This part holds back the sprung plunger of a motor starter's overload relay until heated strips draw it aside. It swings on a 3 mm pin, with 7.5 mm of room along it; seen from the front and measured from the pin, the plunger's ledge is 25 mm below, begins 1 mm to the left and pushes up with 3 N, and a spring of 4 mm outside and 3.2 mm inside diameter pushes right with 3 N, 6 mm below, ending 6.9 mm to the left. The latch also carries a 7 × 0.6 mm compensating blade, 4.4 mm to the left, whose 5 mm wide tongue ends 10 mm below the pin and has a 2 mm hole at 12.5 mm; the trip screw pulls the blade left at 46.9 mm, release should take about 1.9 mm there, the cabinet is at -5 to +50 °C, and 50,000 a year are wanted.

The foot stands on 1 mm of the ledge, with its toe exactly under the pin. The plunger's 3 N therefore passes within 1 mm of the pivot and hardly turns the latch, while the spring holds it in with 3 × 6 = 18 N·mm. Release takes 1 × 46.9 / 25 = 1.9 mm at the screw.

Glass-filled polyamide is injection moulded round the blade's tongue. The plastic fills the 2 mm hole and keys the blade, so no play or rivet comes between the blade and the foot. The moulding grips the last 5 mm of the tongue and leaves the blade below free to bend with the air's temperature.

The body is 7 mm wide, as wide as the blade, and turns on a 3.2 mm bore. Pockets from both sides leave a 2.4 mm web below the bore, which keeps the walls more even and limits sink. A 2.8 mm peg, standing out 3 mm, centres the spring. The sides have 0.5° of draft from a parting at mid-width.

The model, in OpenSCAD:

```openscad
// Latch. Origin: its pivot. The foot stands on the plunger's ledge, nearly under the pivot.

$fn = 96;
eps = 0.01;

DRAFT = 1;
DIAL_Y = -7.5;
BUTTON_X = 40.5;
BLADE_X = 35.1;
BLADE_W = 7;
BLADE_T = 0.6;
BLADE_Z = [3.5, 42];
BLADE_ROOT = 37;
LATCH_PIVOT = [39.5, 52];
LATCH_SPRING_Z = 46;
LEDGE_Z = 27;
LEDGE = 1;
TRIP_ROOM_X = 22;
SPRING_PEG = 2.8;
SPRING_SINK = 0.5;
RELAY_SPRING = [0.4, 4, 11, 17, 11];

function lean(height, draft = DRAFT) = height * tan(draft);

LATCH_SPRING_X = TRIP_ROOM_X - SPRING_SINK + lean(-DIAL_Y);

x = LATCH_PIVOT[0];
z = LATCH_PIVOT[1];
half = 3.5;  // half the latch's width
web = 1.2;   // half the web between the pockets

toe = BUTTON_X - 2 + LEDGE - x;
foot = LEDGE_Z - z;
back = LATCH_SPRING_X + RELAY_SPRING[4] - x;
outline = [
    [toe, foot], [toe, -4], [3, -2], [3, 2], [1.5, 3.2], [-2, 3.2],
    [back, -3], [back, BLADE_ROOT - z], [toe - 2.5, BLADE_ROOT - z], [toe - 2, foot]
];
pocket_outline = [
    [back + 2, -4], [-3, -2], [-1, -3.5], [3, -3.5],
    [3, -13], [-2.4, -13], [-2.4, -9], [back + 2, -8]
];

// Wedges along an outline's edges; they narrow its extrusion by the draft from z = 0 up.
module draft_wedges(points, height, draft = DRAFT) {
    h = height + eps;
    for (i = [0 : len(points) - 1])
        hull()
            for (p = [points[i], points[(i + 1) % len(points)]])
                translate(p)
                    cylinder(r1 = 0, r2 = lean(h, draft), h = h, $fn = 24);
}

// Widest at half its width, where the mould parts.
module body() {
    rotate([90, 0, 0])
        difference() {
            linear_extrude(2 * half, center = true)
                polygon(outline);
            for (m = [0, 1])
                mirror([0, 0, m])
                    draft_wedges(outline, half, draft = 0.5);
        }
}

module pocket() {
    depth = half - web;
    difference() {
        translate([0, 0, -eps])
            linear_extrude(depth + eps)
                polygon(pocket_outline);
        draft_wedges(pocket_outline, depth);
    }
}

module strip(width, length, r = 0.5) {
    translate([-width / 2, 0])
        offset(r = r)
            offset(delta = -r)
                square([width, length]);
}

// Bows 0.034 a kelvin the way the strips do, and so cancels the room's temperature.
module compensator() {
    rotate([90, 0, 90])
        linear_extrude(BLADE_T, center = true)
            difference() {
                union() {
                    strip(BLADE_W, BLADE_ROOT - BLADE_Z[0] - 1);
                    strip(5, BLADE_Z[1] - BLADE_Z[0]);
                }
                translate([0, BLADE_Z[1] - BLADE_Z[0] - 2.5])
                    circle(d = 2);  // keys it in the latch
            }
}

module latch() {
    difference() {
        union() {
            difference() {
                body();
                rotate([90, 0, 0])
                    for (m = [0, 1])
                        mirror([0, 0, m])
                            translate([0, 0, -half])
                                pocket();
            }
            translate([back - 3, 0, LATCH_SPRING_Z - z])
                rotate([0, 90, 0])
                    cylinder(d = SPRING_PEG, h = 4);
        }
        rotate([90, 0, 0])
            cylinder(d = 3.2, h = 2 * (half + eps), center = true);
        translate([BLADE_X - x, 0, BLADE_Z[0] - z])
            compensator();
    }
}

latch();
```
